I need a catch for three lockable panels on the laser cutter: the electrical door and two side hatches. Ideally one part suits all three.

Each panel is a folded pan whose edges end 18 mm behind its outer face. Shut, those edges should rest on the catch. A lock in the panel then turns its cam upward behind the catch. The cam is 18 mm wide, and its front face lies 23 mm behind the panel's outer face.

The catch hangs from a steel surface above the panel: a tube with a 3 mm wall over the door, but only 1.5 mm DC01 sheet over a hatch. That surface is 3 mm above the door's top edge, but 21.5 mm above a hatch's. The tip of the raised cam ends about 5 mm below it. The lock's case begins about 62 mm below it.

Allow for someone tugging at a locked panel with 200 N. Indoor use; 900 a year.

The catch works on both faces: the panel's edge lands on its front, and the cam pulls against its back. That leaves 5 mm of depth, from 18 to 23 mm behind the panel's face. A flat plate 4 mm thick fits there with 1 mm to spare for the cam.

It hangs down 32 mm. On a hatch, whose edge lies 21.5 mm down, it still covers 10.5 mm of the panel. The cam overlaps it by about 27 mm in all three places, so one length serves door and hatches. At 40 mm its lower part is over twice the cam's width, so the cam needn't be exactly centred.

A pull of 200 N at the lower edge bends the plate most where this part meets the wider root, 17 mm further up, with 200 x 17 / 107 mm³ = 32 MPa, well within S235.

The sheet over a hatch is too weak for that pull on a weld only 40 mm long, though. Even if both sides of the weld shared it evenly, the sheet would see 200 x 32 / (2 x 15 mm³) = 213 MPa, and DC01 may yield from 140 MPa. So the upper 15 mm of the catch are 160 mm wide; the weld is four times as long, and even if one side of it takes the whole pull, the sheet sees 200 x 32 / 60 mm³ = 107 MPa.

The plate is laser-cut, without bends or holes, and welded along its straight top edge. The corners below the weld are rounded to 3 mm. It is powder-coated after welding.

The part in build123d (millimetres):

```python
"""Keeper. y points up and z out of the panel; the origin lies on the surface it hangs from, in the plane of the panel's outer face."""

from functools import cache
from build123d import *

RIGHT = (1, 0, 0)
BACK = (0, 1, 0)
UP = (0, 0, 1)
RETURN = 18


def outline(*corners):
    """A polygon; a corner (u, v, radius) is rounded."""
    points = [corner[:2] for corner in corners]
    clockwise = sum(a[0] * b[1] - a[1] * b[0] for a, b in zip(points, points[1:] + points[:1])) < 0
    with BuildSketch() as sketch:
        Polygon(*(points[::-1] if clockwise else points), align=None)
        for u, v, radius in (corner for corner in corners if len(corner) == 3):
            fillet(sketch.vertices().sort_by_distance((u, v, 0))[0], radius)
    return sketch.sketch


def pad(sketch, start, end, axis="Z", mode=Mode.ADD):
    """Extrudes a sketch from start to end. Its coordinates are x, y along Z; y, z along X; x, z along Y."""
    plane, way = {"X": (Plane.YZ.offset(start), RIGHT), "Y": (Plane.XZ.offset(-start), BACK), "Z": (Plane.XY.offset(start), UP)}[axis]
    extrude(plane * sketch, amount=end - start, dir=way, mode=mode)


@cache
def make_keeper():  # a door shuts against it and the lock's cam turns in behind; the wide root spreads the pull over thin sheet
    with BuildPart() as part:
        pad(outline((-80, 0), (-80, -15, 3), (-20, -15, 3), (-20, -32, 3), (20, -32, 3), (20, -15, 3), (80, -15, 3), (80, 0)), -RETURN - 4, -RETURN)
    return part.part


result = make_keeper()
```
